The slider of a toggle clamp joins a hand lever to a link; x runs forward from its roller pin's axis, y to the front, z from the middle plane. A 14 mm pin at the origin carries a 7.7 mm link and, outside the slider, two rollers that take the link's force; a 7.7 mm lever reaches in from the front behind x -20 and pushes with 2 kN along x through an 8 mm pin at x -61.5, which wanders from y -19 to 4.6. The nose stops on a wall at x 12 with 1.3 kN, a bronze guide 21.7 mm wide is clamped to the tail near x -75 by an M6 rod and reaches forward along both cheeks with lugs 19.8 mm apart, and a sensor's 5 mm lug with a 3 mm shank sits on the rear at x -72.9; the room is 20 mm wide and runs from y -27 to 13, but only to y -12 ahead of x -24, and 3,000 are made a year.

The slider needs two deep slits, bridges between them and hard wearing faces. I cast it in 16MnCr5 by the lost-wax process, since the slits would be slow to mill, and machine only the faces that fit something. It is case-hardened, ground in the pin's bore and phosphated to hold grease.

It is 19.6 mm wide with 8.4 mm slits, which leaves cheeks of 5.6 mm. The driver pin bears on the flat flanks of both along a line, 10.2 mm long without the pin's chamfers: 0.418 x √(2000 N x 210,000 MPa / (10.2 mm x 4 mm)) = 1340 MPa. Case-hardened steel bears about 1500 MPa, so the flanks need their hard case. The cross slot is 8.2 mm wide and ends 0.5 mm or more beyond the pin's travel.

Between link and lever the neck stays solid as far as the lever's sweep allows. Behind the lever a bridge closes the tail and carries 6 mm of M6 thread. A channel 1.2 mm deep across the tail centres the bronze guide and stops it turning, so one rod is enough to hold it. The nose has a 10.4 mm high flat for the end wall.

The part in OpenSCAD (millimetres):

```openscad
// Fork head.

$fn = 96;
eps = 0.01;

DRILL_POINT = 118;
LEAD_IN = 0.5;
SLOT_X = -61.5;  // driver slot behind the roller pin
ROLLER_PIN_D = 14;
FORK_SLIT_W = 8.4;
EYE_R = 11;
FORK_W = 19.6;
FORK_FRONT = 12.5;
FORK_REAR = -26.5;
FORK_TAIL = -76.5;
FORK_TAPER_X = -9.5;
FORK_NECK_X = -27;
FORK_PLATE_X = -34;
FORK_NOSE = 12;  // the flat nose that meets the shells' end wall when locked
FORK_NOSE_R = 6;
CHANNEL_DEEP = 1.2;  // the channel in the tail that centres and clocks the guide plate
CHANNEL_PLAY = 0.04;
BRIDGE_X = -69.3;  // tail bridge that the lever hooks round
BRIDGE_Y = 6;
BRIDGE_BEVEL = 2;
NECK_BRIDGE = [-19.5, -11.5];
SLIT_ROOT_R = 0.6;
NECK_WEB = [-43, -10];  // the neck is solid as far as the lever's sweep allows
SLOT_W = 8.2;
SLOT_ENDS = [-19.5, 5.3];
LUG_AT_X = -72.9;
LUG_HOLE = [3, 7, 2.8, 7.5, 3.6];  // d, depth, drill, drill depth, mouth
GUIDE_SIZE = [21.7, 34.6, 6];
ROD_THREAD = 6;
CHANNEL_X = FORK_TAIL + CHANNEL_DEEP;
CHANNEL_W = GUIDE_SIZE[0] + CHANNEL_PLAY;

ARC_STEPS = 24;
ROOT_STEPS = 12;

function unit(v) = v / norm(v);
function xy(c) = [c[0], c[1]];

// The points of one corner, rounded by its radius.
function corner(before, c, after) =
    c[2] == 0 ? [xy(c)] :
    let (
        u = unit(xy(before) - xy(c)),
        v = unit(xy(after) - xy(c)),
        half = acos(u * v) / 2,
        centre = xy(c) + unit(u + v) * c[2] / sin(half),
        start = xy(c) + u * c[2] / tan(half) - centre,
        from = atan2(start[1], start[0]),
        sweep = -sign(cross(u, v)) * (180 - 2 * half)
    )
    [for (i = [0:ARC_STEPS])
        let (a = from + sweep * i / ARC_STEPS)
        centre + c[2] * [cos(a), sin(a)]];

// A face through [x, y, corner radius] points.
module outline(corners) {
    n = len(corners);
    polygon([for (i = [0:n - 1])
        each corner(corners[(i + n - 1) % n], corners[i], corners[(i + 1) % n])]);
}

function point_length(drill) = drill / 2 / tan(DRILL_POINT / 2);

// The room of a blind hole, from z = 0 down.
module blind(b) {
    d = b[0];
    depth = b[1];
    drill = b[2];
    drill_depth = b[3];
    mouth = b[4];
    rotate_extrude()
        polygon([[0, eps], [mouth / 2, eps], [mouth / 2, 0], [d / 2, (d - mouth) / 2],
                 [d / 2, -depth], [drill / 2, -depth], [drill / 2, -drill_depth],
                 [0, -drill_depth - point_length(drill)]]);
}

// The room of a through hole with its chamfers, from z = 0 down.
module through(d, length, near = 0.3, far = 0.3) {
    r = d / 2;
    rotate_extrude()
        polygon([[0, eps], [r + near, eps], [r + near, 0], [r, -near],
                 if (far > 0) [r, far - length],
                 [r + far, -length], [r + far, -length - eps], [0, -length - eps]]);
}

module fork_outline() {
    outline([[FORK_NOSE, EYE_R, FORK_NOSE_R], [FORK_TAPER_X, FORK_FRONT, 10],
             [FORK_TAIL, FORK_FRONT, 1], [FORK_TAIL, FORK_REAR, 3],
             [FORK_PLATE_X, FORK_REAR, 6], [FORK_NECK_X, -EYE_R, 4],
             [FORK_NOSE, -EYE_R, FORK_NOSE_R]]);
}

module driver_slot_outline() {
    hull()
        for (y = SLOT_ENDS)
            translate([SLOT_X, y]) circle(d = SLOT_W);
}

// A convex 2D child as a web across the slit, flared into both cheeks by the root radius.
module web() {
    straight = FORK_SLIT_W / 2 - SLIT_ROOT_R;
    translate([0, 0, -straight - eps])
        linear_extrude(2 * (straight + eps)) children();
    for (side = [0, 1])
        mirror([0, 0, side])
            for (i = [0:ROOT_STEPS - 1])
                hull()
                    for (a = [i, i + 1] * 90 / ROOT_STEPS)
                        translate([0, 0, straight + SLIT_ROOT_R * sin(a)])
                            linear_extrude(eps)
                                offset(delta = SLIT_ROOT_R * (1 - cos(a))) children();
}

// the link's slit and the lever's slit, with the bridges between and behind them
module slits() {
    top = FORK_FRONT + 2;
    low = FORK_REAR - 2;
    end = FORK_TAIL - 2;
    difference() {
        translate([end, low, -FORK_SLIT_W / 2])
            cube([FORK_NOSE + 2 - end, top - low, FORK_SLIT_W]);
        // neck bridge
        web() translate([NECK_BRIDGE[0], low])
            square([NECK_BRIDGE[1] - NECK_BRIDGE[0], top - low]);
        // neck web
        web() polygon([[NECK_WEB[0], low], [(NECK_BRIDGE[0] + NECK_BRIDGE[1]) / 2, low],
                       [NECK_BRIDGE[0], top - 2], NECK_WEB]);
        // tail bridge
        web() outline([[end, low, 0], [BRIDGE_X, low, 0],
                       [BRIDGE_X, BRIDGE_Y - BRIDGE_BEVEL, 1],
                       [BRIDGE_X - BRIDGE_BEVEL, BRIDGE_Y, 1], [end, BRIDGE_Y, 0]]);
    }
}

// The fork head without its holes, cross slot and channel.
module fork_body() {
    difference() {
        translate([0, 0, -FORK_W / 2]) linear_extrude(FORK_W) fork_outline();
        slits();
    }
}

difference() {
    fork_body();

    // driver slot
    translate([0, 0, -FORK_W]) linear_extrude(2 * FORK_W) driver_slot_outline();

    // roller pin
    translate([0, 0, FORK_W / 2]) through(ROLLER_PIN_D, FORK_W, LEAD_IN, LEAD_IN);

    // guide plate channel
    translate([FORK_TAIL - 1, -CHANNEL_W / 2, -FORK_W])
        cube([CHANNEL_DEEP + 1, CHANNEL_W, 2 * FORK_W]);

    // rod thread
    translate([CHANNEL_X, 0, 0]) rotate([0, -90, 0])
        through(ROD_THREAD, BRIDGE_X - CHANNEL_X, far = 0);

    // lug hole
    translate([LUG_AT_X, FORK_REAR, 0]) rotate([90, 0, 0]) blind(LUG_HOLE);
}
```
